- Behind a cable plough's blade runs a wider chute. This part leads the soil from the blade's right flank out round the chute's lower end.
- Datum: the blade's top bolt hole. The blade's rear edge lies 36 mm behind the bolt line. It runs straight down to 524 mm, then curves rearward through 55° at a radius of 115 mm.
- The chute's side stands 16.5 mm out from the blade's flank.
- The blade can be bolted higher; the lower edge of its holder then slopes across the flank, from 410 mm down at the blade's front edge to 392 mm near its rear.
- Below, the blade's sole rises rearward at 31° and ends 86 behind and 623 below the datum. Nothing may stand out under it.
- Load: up to 1.5 kN of soil pressure, with sand and stones.
- 40 a year, for the right side only.

Soil that meets the chute's square front would pack there and add drag. A ramp on the blade's flank turns it aside first.

I cut a strip 28 mm wide by laser from 15 mm wear plate of 450 HB, the hardness that sand and stones call for, and grind it from a 1 mm land at the front to its whole thickness at the back. That is 14 mm of rise in 27, or 27°. It ends 1.5 mm below the chute's side.

The strip starts 408 mm down, at least 12 mm below the holder's edge at that place, so the blade can still use all its holes. It runs straight to 524 and then follows the blade's curve, so that its thick edge always backs onto the chute. The front half of its lower end is trimmed flush with the sole. The thick rear half ends square to the curve, up to 6 mm above the sole, and leaves the last 4.5 mm of the chute's front bare. There the part as drawn falls short, for soil can pack in that corner. The strip must run straight on for 4.5 mm past the curve before it is trimmed; it then ends with the blade and still clears the sole.

It is welded on after preheating, because steel this hard can crack beside a cold seam.

The part in FreeCAD (millimetres):

```python
"""Right chute wedge."""

import math
import FreeCAD as App
import Part
from FreeCAD import Vector

BLADE_T = 15
BLADE_EDGE, BLADE_BACK, BLADE_TOP = -44, 36, 122
BLADE_TIP, BLADE_HEEL = (BLADE_EDGE, -701), (86, -623)
CHUTE_FLOOR = [(BLADE_BACK, BLADE_TOP), (BLADE_BACK, -583), (88, -620)]
CHUTE_R = 110
CHUTE_FLOOR_T = 5
WEDGE_W = 28
WEDGE_TOP = -408
CHUTE_TURN = math.degrees(math.atan2(CHUTE_FLOOR[2][0] - BLADE_BACK, CHUTE_FLOOR[1][1] - CHUTE_FLOOR[2][1]))
CHUTE_CENTRE = (BLADE_BACK + CHUTE_R + CHUTE_FLOOR_T, CHUTE_FLOOR[1][1] + (CHUTE_R + CHUTE_FLOOR_T) * math.tan(math.radians(CHUTE_TURN / 2)))
EDGE_LAND = 1


def heading(a, b):
    return math.degrees(math.atan2(b[1] - a[1], b[0] - a[0]))


def ramp(back, wide, t):
    """The section of a strip that is ground from a land up to its whole thickness at its back."""
    points = [(back - wide, 0), (back, 0), (back, t), (back - EDGE_LAND, t), (back - wide, EDGE_LAND)]
    return Part.Face(Part.makePolygon([Vector(x, 0, z) for x, z in points + points[:1]]))


def make_left_chute_wedge():
    section = ramp(BLADE_BACK, WEDGE_W, BLADE_T).translated(Vector(0, CHUTE_CENTRE[1], 0))
    straight = section.extrude(Vector(0, WEDGE_TOP - CHUTE_CENTRE[1], 0))
    bend = section.revolve(Vector(*CHUTE_CENTRE, 0), Vector(0, 0, 1), CHUTE_TURN)
    part = straight.fuse(bend).removeSplitter()
    below = Part.makeBox(400, 200, BLADE_T + 20, Vector(-200, -200, -10))
    below.Placement = App.Placement(
        Vector(*BLADE_HEEL, 0), App.Rotation(Vector(0, 0, 1), heading(BLADE_TIP, BLADE_HEEL))
    ) * below.Placement
    return part.cut(below)  # flush with the blade's sole


result = make_left_chute_wedge().mirror(Vector(0, 0, 0), Vector(0, 0, 1))
Part.show(result)
```
